At the top of a lift's column, a 25 mm ball screw hangs from two angular-contact bearings, 47 mm outside and 28 mm long together, and this part holds them against 3.75 kN up or down; 200 are needed a year. With the column's back and centreline as datum, the screw's axis is at 44 mm, the column offers two flat seats at 31 mm with M6 threads and 6 mm dowels at ±53 mm, and between them runs a channel ±34 mm wide with its floor at 11 mm; shoulders rise beyond ±60 mm. A retainer ring with four M4 screws on a 56 mm circle closes the bearings from above, two rubber buffers with M4 studs must meet the carriage's deck below, which lies between 61 and 75 mm, the cover's inner face at 89.5 mm needs support, and a cable chain's bracket hangs at +38 mm.

Everything here is placed from one bearing bore, so the block is milled from 6061-T6 plate, 38 mm thick.

The bearings drop into a 47 mm bore, 30 mm deep, onto an 8 mm lip with a 40 mm hole. The lip takes the hanging load in shear: 3,750 / (π x 47 x 8) = 3.2 MPa. The 2 mm left above the bearings guides the retainer's spigot.

Ears 18 mm thick lie on the seats with four M6 screws. The dowels take the thrust. One has 0.3 mm of play in its hole, so the other may carry all 3,750 N: 133 MPa in a 6 mm pin. The axis is 13 mm above the seats, so the thrust also tips the block with 49 N m, about 1.1 kN per screw over rows 22 mm apart.

A belly drops into the channel with 2 mm to spare under it, which leaves 7.5 mm of wall below the bore. A tower ±38 mm wide reaches the cover, takes its M3 screws and the chain's bracket, and holds the buffers at 68.5 mm.

The part in FreeCAD (millimetres):

```python
"""Upper block."""

import math
import FreeCAD as App
import Part
from FreeCAD import Vector

PX = Vector(1, 0, 0)
PY = Vector(0, 1, 0)
PZ = Vector(0, 0, 1)
NZ = Vector(0, 0, -1)
SIDES = (-1, 1)
PITCH = {3: 0.5, 4: 0.7, 5: 0.8, 6: 1, 8: 1.25, 10: 1.5, 16: 1.5, 20: 1.5}  # from M16: cable entry threads, EN 60423
CLEARANCE = {3: 3.4, 4: 4.5, 5: 5.5, 6: 6.6, 8: 9}
LEAD_IN = 0.5
DOWEL_FIT = 0.02  # reamed this much under to hold a dowel, and over to slip onto it
JIG_PLAY = 0.3  # in the second hole of a pair of dowels that a drill jig places
SAW_PLAY = 0.5  # beside a sawn end, or a shoulder that doesn't locate
SEAT_Y = 31
COVER_Y = 92
COVER_T = 2.5
COVER_SCREW_X = 32
RAIL_X = 50
SCREW_Y = 44
UPPER_Z, UPPER_T = 1662, 38
UPPER_TOP = UPPER_Z + UPPER_T
UPPER_SCREW_EDGE = 8
BELLY_X, EAR_Y, EAR_SCREW_X, UPPER_TOWER_X, BLOCK_R = 27, 49, 53, 38, 6.5  # the bearing blocks' outlines
FIXED = (20, 47, 14)  # 7204, a pair back to back: bore, outside, width
FIXED_Z = 1670
FIXED_LIP = 40
RETAINER_T = 6
RETAINER_PCD = 56
RETAINER_GAP = 0.5  # its flange stays clear of the block, so that the spigot clamps the outer rings
UPPER_BUFFER_X = 28
BUFFER_Y = 68.5
BUFFER_STUD = 8
BOSS_Y = 13
CHAIN_Y = 81.5
CHAIN_TOP = 1652
FOOTING_T = 2
FOOTING_SCREWS = (14, 22)
GUIDE_WIDTH = 20  # size 20
SHOULDER_X = RAIL_X + GUIDE_WIDTH / 2


def pairs(x, y, zs):
    return [(side * x, y, z) for z in zs for side in SIDES]


def circle(pcd, count, start, y, z):
    turns = [math.radians(start + 360 * k / count) for k in range(count)]
    return [(pcd / 2 * math.cos(t), y + pcd / 2 * math.sin(t), z) for t in turns]


def tapped(m, length, grip):
    """The depth of a blind tapped hole for a screw that clamps a piece of thickness grip."""
    return math.ceil(length - grip + 1.5 * PITCH[m])


def mirrored(half):
    return half + [(-x, y, r) for x, y, r in reversed(half)]


def block_outline(belly, belly_y, seat, ear, ear_y, tower, top):
    """A bearing block: a belly in the channel, ears on the rail seats, and a tower that carries the cover."""
    low = [(belly, belly_y, 3), (belly, seat, BLOCK_R)]
    return mirrored(low + [(ear, seat, 0.5), (ear, ear_y, 1), (tower, ear_y, BLOCK_R), (tower, top, 1)])


def sketch_of(corners):
    """A face from square corners (x, y, radius)."""
    points = [Vector(x, y, 0) for x, y, _ in corners]
    arcs = []
    for k, (_, _, r) in enumerate(corners):
        p = points[k]
        a = (points[k - 1] - p).normalize()
        b = (points[(k + 1) % len(points)] - p).normalize()
        middle = p + (a + b) * (r * (1 - math.sqrt(0.5)))
        arcs.append((p + a * r, middle, p + b * r))
    edges = []
    for k, (start, middle, end) in enumerate(arcs):
        edges.append(Part.Arc(start, middle, end).toShape())
        edges.append(Part.LineSegment(end, arcs[(k + 1) % len(arcs)][0]).toShape())
    return Part.Face(Part.Wire(edges))


def drill(part, at, up, d, depth, sink_d=0):
    """Cuts like holes into one face. sink_d is a 90 degree lead-in."""
    for x, y, z in at:
        p = Vector(x, y, z - UPPER_Z)
        part = part.cut(Part.makeCylinder(d / 2, depth, p, up * -1))
        if sink_d:
            sink = (sink_d - d) / 2
            part = part.cut(Part.makeCone(d / 2, sink_d / 2, sink, p - up * sink, up))
    return part


UPPER_OUTLINE = block_outline(BELLY_X, BOSS_Y, SEAT_Y, SHOULDER_X - SAW_PLAY, EAR_Y, UPPER_TOWER_X, COVER_Y - COVER_T)

piece = sketch_of(UPPER_OUTLINE).extrude(Vector(0, 0, UPPER_T))

# Fixed bearings
piece = drill(piece, [(0, SCREW_Y, UPPER_TOP)], PZ, FIXED[1], UPPER_TOP - FIXED_Z, FIXED[1] + 2 * LEAD_IN)

# Bearing shoulder
piece = drill(piece, [(0, SCREW_Y, FIXED_Z)], PZ, FIXED_LIP, FIXED_Z - UPPER_Z)

# Retainer screws
piece = drill(piece, circle(RETAINER_PCD, 4, 45, SCREW_Y, UPPER_TOP), PZ, 4, tapped(4, 16, RETAINER_T + RETAINER_GAP))

# Buffers
piece = drill(piece, pairs(UPPER_BUFFER_X, BUFFER_Y, [UPPER_Z]), NZ, 4, BUFFER_STUD + 2)

# Upper block screws
piece = drill(piece, pairs(EAR_SCREW_X, EAR_Y, [UPPER_Z + UPPER_SCREW_EDGE, UPPER_TOP - UPPER_SCREW_EDGE]), PY, CLEARANCE[6], EAR_Y - SEAT_Y)

# Upper block dowels
first, second = pairs(EAR_SCREW_X, EAR_Y, [UPPER_Z + UPPER_T / 2])
piece = drill(piece, [first], PY, 6 + DOWEL_FIT, EAR_Y - SEAT_Y)
piece = drill(piece, [second], PY, 6 + JIG_PLAY, EAR_Y - SEAT_Y)

# Cover screws
piece = drill(piece, pairs(COVER_SCREW_X, COVER_Y - COVER_T, [UPPER_Z + UPPER_T / 2]), PY, 3, tapped(3, 10, COVER_T))

# Chain screws
piece = drill(piece, [(UPPER_TOWER_X, CHAIN_Y, CHAIN_TOP + z) for z in FOOTING_SCREWS], PX, 3, tapped(3, 8, FOOTING_T))

result = piece.removeSplitter()
Part.show(result)
```
